This part holds the reducer of the arm's large servo joints, four to a robot and 48 a year. Depths count from the output disc's face; x and y from the joint's axis.

- **Output bearing:** 50 outside, 8 wide (0 / -0.075), from depth 9. A cap plate in front must clamp its outer ring.
- **Pin ring:** 50 outside, 10 long, right behind the bearing. Four 2 mm pegs on a 47.4 circle, 4.3 long, stop it turning.
- **Input bearing:** 21 x 5, depth 27 to 32; a shaft runs on through it.
- **Motor case:** 54 square, from depth 31.5, with a 43 bore to centre on. M3 threads at ±22.5, ±22.5 take long screws from the cap. It has seats for 4 mm spring pins at (23, 16) and (-23, -16), 5.3 deep.
- **Mounting seat:** on one flat side, 27 from the axis; M3 at x ±18, depth 22.

Peak torque is 70 N m. The joint works outdoors, and grease must stay in.

Both bearings must share one axis, so every seat opens to the front and is bored in one set-up. The part is milled from 6061-T6, 54 square with 4 mm corners, and anodised.

The 50 mm bore is 17.85 deep for a stack of 18. The bearing therefore stands 0.15 proud, or at least 0.075 with the narrowest ring, and the cap clamps it. Behind lies the input seat, 20.99 for a light press fit, with a lip bored to 19.5 that stops the bearing.

The bore leaves 2 mm at the flats. The corners stay solid for the four long screws.

Screws alone shouldn't carry torque. Two 4 mm spring pins, 28 from the axis, take 70 / (2 × 0.028) = 1.25 kN each at peak. The ring's pegs see 0.74 kN each in holes of 2.02.

A spigot of 42.94, 1.5 long, centres the case. The side threads are blind, with about 2 mm of metal left before the bore, so they let no grease out.

Silicone sealant closes the two end joints, which would let grease out if they were bare. The cap stands 0.075 to 0.15 off the front face, and the peg holes run through to the rear face, where they open 2.3 mm from the outside; pegs of 4.3 in a floor of 4.5 leave only 0.2 for a blind end. Both faces are degreased and get the sealant at assembly: a bead that fills the slit under the cap, kept off the bearing, and a thin film outside the spigot. It is a neutral-cure kind, since the acetic kind corrodes steel. The four long screws close both joints at once, so they are tightened before the silicone skins.

The model, in build123d:

```python
"""Gear housing 54."""

import math
from dataclasses import dataclass
from build123d import *

PLATE_T = 3
LARGE_PIN = (4, 10)
GAP = 6
CORNER_R = 4
CAP_DEPTH = GAP + PLATE_T
REDUCER_DEPTH = 27
HOUSING_DEPTH = 31.5
INPUT_DEPTH = 32
SPIGOT_DEPTH = 33
RING_WALL = 2.6
RING_PEG_D = 2
NIP = 0.15  # the output bearing's rings, made 0 / -0.075 wide, stand so much proud of housing and hub, and the screws clamp them
HOUSING_FACE = CAP_DEPTH + NIP
GEAR_MODULE = 0.3
PINION_TEETH = 13
SIDE_THREAD = 4.75
HOUSING_HOLE = (18, 22)
CASE_PINS = [(23, 16), (-23, -16)]


@dataclass(frozen=True)
class Module:
    """One size of servo module: z is its axis, the output disc's face is z = 0, and the case lies below."""
    size: str
    side: float
    length: float
    wall: float
    corner: float  # the four case screws, from the axis in x and y
    hub: float  # crossed roller bearing: bore, outside, rollers' circle
    bore: float
    track: float
    disc_d: float
    circle: float  # the ring of screws on the disc
    neck: float  # the disc, where it passes the cap
    cap_bore: float
    carrier_screws: tuple  # size, count, circle
    peg_circle: float
    drive_pins: tuple  # diameter, count, circle
    ring_pin: float
    eccentric: float
    cam: float
    journal: tuple  # the eccentric shaft's front end: diameter, depth
    bearing: tuple  # its rear bearing
    room: float  # round the gears
    lobes: int
    teeth: int
    motor_d: float
    motor_pilot: float
    motor_screw: float
    motor_screw_y: float
    post_x: float  # the servo board's stand-offs
    tail: float  # room behind the motor

    @property
    def centres(self):
        return GEAR_MODULE * (PINION_TEETH + self.teeth) / 2

    @property
    def large(self):
        return self.size == "54"

    @property
    def shoulder(self):
        """The radius to which disc and carrier bear on the inner ring."""
        return min(self.neck / 2, self.track / 2 - 0.45)

    @property
    def span(self):
        """Between the two side plates of a pitch joint."""
        return self.length + GAP

    @property
    def corners(self):
        return grid(2 * self.corner, 2 * self.corner)


LONG = Module("54", 54, 126, 2, 22.5, hub=34, bore=50, track=41.7, disc_d=46, circle=38, neck=42.4, cap_bore=44, carrier_screws=(4, 6, 23), peg_circle=28,
              drive_pins=(5, 8, 33), ring_pin=0.9, eccentric=0.18, cam=20, journal=(11, 9), bearing=(12, 21, 5), room=43, lobes=87, teeth=75,
              motor_d=30, motor_pilot=10, motor_screw=3, motor_screw_y=10, post_x=19, tail=14)  # waist and shoulder, 502:1
PITCH = {2: 0.4, 2.5: 0.45, 3: 0.5, 4: 0.7, 5: 0.8, 6: 1, 8: 1.25}
TAP_DRILL = {2: 1.6, 2.5: 2.05, 3: 2.5, 4: 3.3, 5: 4.2, 6: 5, 8: 6.8}
CLEAR = {2: 2.4, 2.5: 2.9, 3: 3.4, 4: 4.5, 5: 5.5, 6: 6.6, 8: 9}
HOLE_OVER = 0.02  # a hole for a spring pin or a peg is so much over its size
LEAD_IN = 0.4
SEAT_GRIP = 0.01
Y = Vector(0, 1, 0)
Z = Vector(0, 0, 1)
ABOVE, BELOW = (Align.CENTER, Align.CENTER, Align.MIN), (Align.CENTER, Align.CENTER, Align.MAX)
SIDES = (-1, 1)


def grid(dx, dy):
    return [(i * dx / 2, j * dy / 2) for i in SIDES for j in SIDES]


def ring(count, d, start=0):
    turns = [math.radians(start + 360 * k / count) for k in range(count)]
    return [(d / 2 * math.cos(t), d / 2 * math.sin(t)) for t in turns]


def level(points, z, frame=Location()):
    return [(frame * Pos(x, y, z)).position for x, y in points]


def facing(point, out):
    return Plane(origin=point, z_dir=out).location


def holes(points, out, d, depth):
    """Plain holes into the face that looks along out."""
    with Locations(*[facing(p, out) for p in points]):
        Cylinder(d / 2, depth, align=BELOW, mode=Mode.SUBTRACT)


def tapped(points, out, size, depth):
    """Blind threads, with the tap drill two pitches deeper and its point."""
    holes(points, out, size, depth)
    blind(points, out, TAP_DRILL[size], depth + 2 * PITCH[size])


def blind(points, out, d, depth):
    """Drilled holes, with the drill's point."""
    holes(points, out, d, depth)
    with Locations(*[facing(Vector(p) - out * depth, -out) for p in points]):
        Cone(d / 2, 0, 0.3 * d, align=ABOVE, mode=Mode.SUBTRACT)


def lead_in(z, d, out=Z):
    """Chamfers the mouth of a bore on the z axis."""
    with Locations(facing((0, 0, z), -out)):
        Cone(d / 2 + LEAD_IN, d / 2, LEAD_IN, align=ABOVE, mode=Mode.SUBTRACT)


def pin_seats(points, out, pin, proud):
    """Blind holes for spring pins that stand so far out of them."""
    blind(points, out, pin[0] + HOLE_OVER, pin[1] - proud + 0.3)


def ring_pegs(m):
    return ring(4, m.bore - RING_WALL)


RING_PEG_HOLE = RING_PEG_D + HOLE_OVER
CASE_PIN_PROUD = 5  # out of the gear housing


def input_seat(m):
    return m.bearing[1] - SEAT_GRIP


def housing_holes():
    return [(side * HOUSING_HOLE[0], -LONG.side / 2, -HOUSING_HOLE[1]) for side in SIDES]


def housing_pilot(m):
    return m.room - 0.06


m = LONG

with BuildPart() as housing:
    with BuildSketch(Plane.XY.offset(-HOUSING_FACE)):
        RectangleRounded(m.side, m.side, CORNER_R)
    extrude(amount=HOUSING_FACE - HOUSING_DEPTH)
    with Locations((0, 0, -HOUSING_DEPTH)):
        Cylinder(housing_pilot(m) / 2, SPIGOT_DEPTH - HOUSING_DEPTH, align=BELOW)  # centres the motor case
    holes([(0, 0, 0)], Z, m.bore, REDUCER_DEPTH)
    holes([(0, 0, 0)], Z, input_seat(m), INPUT_DEPTH)
    holes([(0, 0, 0)], Z, m.bearing[1] - 1.5, SPIGOT_DEPTH)
    lead_in(-HOUSING_FACE, m.bore)
    lead_in(-REDUCER_DEPTH, input_seat(m))
    holes(level(m.corners, 0), Z, CLEAR[3], HOUSING_DEPTH)
    holes(level(ring_pegs(m), -REDUCER_DEPTH), Z, RING_PEG_HOLE, SPIGOT_DEPTH - REDUCER_DEPTH)  # right through; silicone on the rear face seals them
    if m.large:
        tapped(housing_holes(), -Y, 3, SIDE_THREAD)
        pin_seats(level(CASE_PINS, -HOUSING_DEPTH), -Z, LARGE_PIN, CASE_PIN_PROUD)

result = housing.part
```
